The lower platen of a press tilts on two pivots. This part holds the bearing in the platen's side plate.

Datum: the side plate's outer face.
- Side plate 25 thick, with a 146 hole and a 100 wide hollow behind it.
- Spherical plain bearing GE 80: outer ring 120 x 45, inner ring 55 wide. The pin's shoulder, against which the inner ring stands, lies 16 outside the datum.
- The fixed column's sleeve begins 26 outside the datum and mustn't be touched.
- Load: about 60 kN radially, with slow tilting through 28°.
- The bearing must be replaceable from outside once the platen is out.
- Needed: 20 a year.

From the pin's shoulder, the bearing's middle falls 11.5 inside the side plate's outer face, 1 mm from the middle of its thickness. A housing sunk into the plate therefore passes the load straight in, and its flange isn't tipped.

It is turned from C45. The 120 bore ends on a lip at 34 deep, and a DIN 472 circlip holds the outer ring from outside, so the bearing is drawn out to that side. The ring's pressure is 60 kN / (120 x 45) = 11 MPa.

The spigot is 146 across and 46 long, with a wall of 13 round the bearing. The flange is 196 across and 22 thick, which leaves 4 to the column's sleeve. That thickness also leaves nearly 7 mm of metal outside the circlip's groove.

Six M10 screws on a 172 circle hold it. Their heads are sunk, as anything proud would use up the gap.

The screws alone can't keep the housing still: at class 10.9 they clamp with about 6 x 40 kN, which at a friction of 0.15 holds 36 kN of the 60. With a spigot 0.2 slack, the housing would slip until it met the hole's side, and work there as the platen tilts. The spigot is therefore turned to 146 k6, and the side plate's designer is asked to have the hole bored to 146 H7 after the platen is welded. The hole's side then carries the load, at 60 kN / (146 x 25) = 16 MPa. At its loosest this fit has 0.037 of slack, in which the housing can shift by about 0.01 over the 28° of tilt.

The part in FreeCAD (millimetres):

```python
"""Pivot housing."""

import math
import FreeCAD as App
import Part
from FreeCAD import Vector

CIRCLIPS = {80: (2.5, 83.5, 7), 120: (4, 124, 9.7)}  # DIN 472 by bore: thickness, groove, width of the ring
LOCK_X = 1260
CHEEK_T = 25
CHEEK_GAP = 100
CHEEK_OUT = LOCK_X + CHEEK_GAP / 2 + CHEEK_T
PIVOT_BEARING = (80, 120, 55, 45)  # GE 80: bore, outside, inner and outer width
HOUSING_D, HOUSING_FLANGE, HOUSING_IN, HOUSING_OUT, HOUSING_R, HOUSING_SEAT = 146, 196, 46, 22, 86, 11
PIN_SHOULDER = CHEEK_OUT + 16
CLEAR = {3: 3.4, 5: 5.5, 6: 6.6, 8: 9, 10: 11, 12: 13.5, 16: 17.5, 20: 22}
COUNTERBORE = {8: 15, 10: 18, 16: 26}


def polar(radius, angle):
    return radius * math.cos(math.radians(angle)), radius * math.sin(math.radians(angle))


def circle_of(radius, angles, centre=(0, 0)):
    return [(centre[0] + polar(radius, a)[0], centre[1] + polar(radius, a)[1]) for a in angles]


def bore(shape, d, z0, z1, at=((0, 0),)):
    return shape.cut([Part.makeCylinder(d / 2, z1 - z0, Vector(x, y, z0)) for x, y in at])


def turned(profile):
    """Revolves (diameter, z) corners about z."""
    points = [Vector(d / 2, 0, z) for d, z in profile]
    half = Part.Face(Part.makePolygon(points + points[:1]))
    return half.revolve(Vector(0, 0, 0), Vector(0, 0, 1), 360)


def circlip_groove(seat, z):
    """Its diameter, and its two flanks."""
    thickness, groove, width = CIRCLIPS[seat]
    return groove, z, z + thickness + 0.15


BEARING_MIDDLE = PIN_SHOULDER - PIVOT_BEARING[2] / 2
HOUSING_FLOOR = BEARING_MIDDLE - PIVOT_BEARING[3] / 2 - CHEEK_OUT
HOUSING_OUTSIDE = [(HOUSING_D - 2, -HOUSING_IN), (HOUSING_D, 1 - HOUSING_IN), (HOUSING_D, 0), (HOUSING_FLANGE, 0), (HOUSING_FLANGE, HOUSING_OUT - 1), (HOUSING_FLANGE - 2, HOUSING_OUT)]  # spigot k6, in the side plate's H7 hole
HOUSING_INSIDE = [(PIVOT_BEARING[1] + 2, HOUSING_OUT), (PIVOT_BEARING[1], HOUSING_OUT - 1), (PIVOT_BEARING[1], HOUSING_FLOOR), (108, HOUSING_FLOOR), (108, -HOUSING_IN)]
HOUSING_CLIP = HOUSING_FLOOR + PIVOT_BEARING[3]
HOUSING_SCREWS = circle_of(HOUSING_R, range(0, 360, 60))

part = turned(HOUSING_OUTSIDE + HOUSING_INSIDE)
part = bore(part, *circlip_groove(PIVOT_BEARING[1], HOUSING_CLIP))
part = bore(part, CLEAR[10], 0, HOUSING_OUT, HOUSING_SCREWS)
part = bore(part, COUNTERBORE[10], HOUSING_SEAT, HOUSING_OUT, HOUSING_SCREWS)

result = part
Part.show(result)
```
